- Closes the top of a submerged pump's motor housing, which is filled with liquid resin. The cover may go on before the resin sets.
- Datum: the housing's rim, and the motor's axis.
- The rim's outline runs from x −25.7 to +33.7 and is 52 mm wide. From x −14.8 the sides slant in, to 26 mm at x −24.4. The corners at x −14.8 are rounded to 9 mm, those at the back to 1.8 mm. The housing's wall is 1.8 mm thick.
- The resin stands 0.8 mm below the rim. Trapped air must get out as the cover goes down.
- A boss on the axis, 8.4 mm across, rises 1.9 mm above the rim.
- Load: the filter may be lifted by its top when full, about 12 N.
- Always under water, up to 30 °C, next to a warm motor.
- 150,000 a year.

Wet resin is already there, so it can hold the cover without screws or a second glue. Eight tabs, each 6 mm wide and about 1.2 mm thick, reach 2.5 mm below the rim and so 1.7 mm into the resin. Air leaves through the gaps between them. Their inner faces alone give about 8 × 6 × 1.7 = 82 mm², so 12 N is 0.15 MPa.

The cover is flame-retardant ABS, injection moulded in a mould parted at the seam. The core forms the tabs and the hollow, so no slide is needed.

The top is a shallow crown of 340 mm radius, 6.3 mm high at its peak and lower toward the front. With a 1.8 mm roof, almost 4 mm stays free over the axis, where the boss needs 1.9. The upper edge is rounded to 1.2 mm for the hand.

The model, in CadQuery:

```python
"""Cover."""

import math

import cadquery as cq

WALL = 1.8
DRAFT = 0.55
CEMENT = 0.1
HEAD_W = 52
HEAD_BACK = 33.7
NOSE_X = -24.4
NOSE_W = 26
NOSE_BULGE = 1.3
SHOULDER_X = -14.8
COVER_H, CROWN_X, CROWN_R = 6.3, 20, 340
TAB_W, TAB_H, TAB_X, TAB_Y = 6, 2.5, (8, 24), (-7, 7)


def head_body(inset, z, height):
    """The head's plan, so far inside its outer face, drawn up or down from z with draft."""
    # the slanted sides run on to a point, and a cone rounds off the nose
    side = math.atan2((HEAD_W - NOSE_W) / 2, SHOULDER_X - NOSE_X)
    tip_x = NOSE_X - NOSE_W / 2 / math.tan(side)
    shoulder_r = 9 - inset
    shoulder_y = HEAD_W / 2 - 9
    shoulder_x = tip_x + 9 / math.sin(side) + shoulder_y / math.tan(side)
    back_r = max(1.8 - inset, 1.1)
    back_x = HEAD_BACK - inset - back_r
    back_y = HEAD_W / 2 - inset - back_r
    shrink = abs(height) * math.tan(math.radians(DRAFT))

    def arc(x, y, r, angles):
        return [(x + r * math.cos(a), y + r * math.sin(a)) for a in angles]

    def plan(level, narrowing):
        s = arc(
            shoulder_x,
            shoulder_y,
            shoulder_r - narrowing,
            (math.pi / 2 + side, math.pi / 2 + side / 2, math.pi / 2),
        )
        b = arc(back_x, back_y, back_r - narrowing, (math.pi / 2, math.pi / 4, 0))
        s_low = [(x, -y) for x, y in s]
        b_low = [(x, -y) for x, y in b]
        return (
            cq.Workplane("XY", origin=(0, 0, level))
            .moveTo(tip_x + (inset + narrowing) / math.sin(side), 0)
            .lineTo(*s_low[0])
            .threePointArc(s_low[1], s_low[2])
            .lineTo(*b_low[0])
            .threePointArc(b_low[1], b_low[2])
            .lineTo(*b[2])
            .threePointArc(b[1], b[0])
            .lineTo(*s[2])
            .threePointArc(s[1], s[0])
            .close()
            .val()
        )

    body = cq.Solid.makeLoft([plan(z, 0), plan(z + height, shrink)], True)

    nose_r = ((NOSE_W / 2) ** 2 + NOSE_BULGE**2) / (2 * NOSE_BULGE)
    nose = cq.Solid.makeCone(
        nose_r - inset,
        nose_r - inset - shrink,
        abs(height),
        cq.Vector(NOSE_X - NOSE_BULGE + nose_r, 0, z),
        cq.Vector(0, 0, height),
    )
    return cq.Workplane(obj=body).intersect(cq.Workplane(obj=nose))


def dome(inset, bottom, top):
    crown = (
        cq.Workplane("XZ")
        .workplane(offset=-HEAD_W)
        .center(CROWN_X, top - CROWN_R)
        .circle(CROWN_R)
        .extrude(2 * HEAD_W)
    )
    return head_body(inset, bottom, 2 * COVER_H).intersect(crown)


def make_cover():
    cavity = dome(WALL + 1.3, -TAB_H, COVER_H - WALL)
    cover = dome(0, 0, COVER_H).faces(">Z").edges().fillet(1.2).cut(cavity)
    # tabs dip into the wet resin, and the air leaves between them
    tabs = (
        cq.Workplane("XY")
        .pushPoints([(x, 0) for x in TAB_X])
        .rect(TAB_W, 2 * HEAD_W)
        .extrude(-TAB_H)
        .union(
            cq.Workplane("XY")
            .pushPoints([(0, y) for y in TAB_Y])
            .rect(2 * HEAD_W, TAB_W)
            .extrude(-TAB_H)
        )
        .intersect(head_body(WALL + CEMENT, 0, -TAB_H))
        .cut(cavity)
    )
    return cover.union(tabs)


result = make_cover()
```
